- Purpose: gives a robot gripper's metal fingertip a surface that holds smooth objects.
- Fingertip: a flat face 38 long and 22 wide, of anodised aluminium. Datum: the face's inner end, on its centreline.
- Opposite it is a second tip with the same pad. With the gripper shut, the two metal faces are parallel and 6 apart, and the pads should just touch.
- Each tip leans outward by up to 23° as the gripper opens.
- Squeeze: about 130 N. Load: 5 kg held by friction between the two pads, so 24.5 N of shear on each.
- Outdoors, with rain, dust and sun. Worn pads are replaced by the squad.
- 60 a year.

Each pad must carry 24.5 N under a squeeze of 130 N, so it needs a friction coefficient of at least 0.19 with the tips parallel. Rubber has that in reserve, and the reserve is needed when the tips lean outward. At 23° the squeeze pushes a round object out of the grip, which takes tan 23° = 0.42 by itself and √(0.42² + 0.19²) = 0.46 with the load across the tips. With the tips pointing down, the load pulls the same way as the squeeze pushes, and it takes 0.42 + 0.19 / cos 23° = 0.63. Clean, dry rubber usually has that too, but with little to spare. Wet rubber on a smooth object may not, so a wide object can slip out in rain: try a smooth one of 5 kg, dry and then wet, at full opening and with the tips pointing down, before the grip is relied on. I choose EPDM because it stands sun and rain.

Half of the 6 mm gap fixes the thickness at 3. The pad is 32 × 20, starting 4 from the inner end of the face. This leaves 2 at the tip and 1 along each side, so its edges don't overhang and peel. The corners have a radius of 2 for the same reason.

The area is 637 mm², which gives 0.20 MPa of pressure and 0.04 MPa of shear in the bond, or 0.13 MPa when the tips lean by 23° and point down. Glue carries that, and no screw head can touch the object. Many glues peel off EPDM, so it must be a cyanoacrylate that is sold for EPDM, on rubber that is roughened and degreased. A plain flat shape can be cut from sheet without a mould, and a squad can cut a spare by hand.

CAD program (CadQuery, mm):

```python
"""Finger pad. x runs toward the tip, and the metal face's inner end is at x = 402. The side at z = 3 is glued to the metal, and the side at z = 0 grips."""

import cadquery as cq

PAD = (406, 438, 3)

result = (
    cq.Workplane("XY")
    .center((PAD[0] + PAD[1]) / 2, 0)
    .rect(PAD[1] - PAD[0], 20)
    .extrude(PAD[2])
    .edges("|Z")
    .fillet(2)
)
```
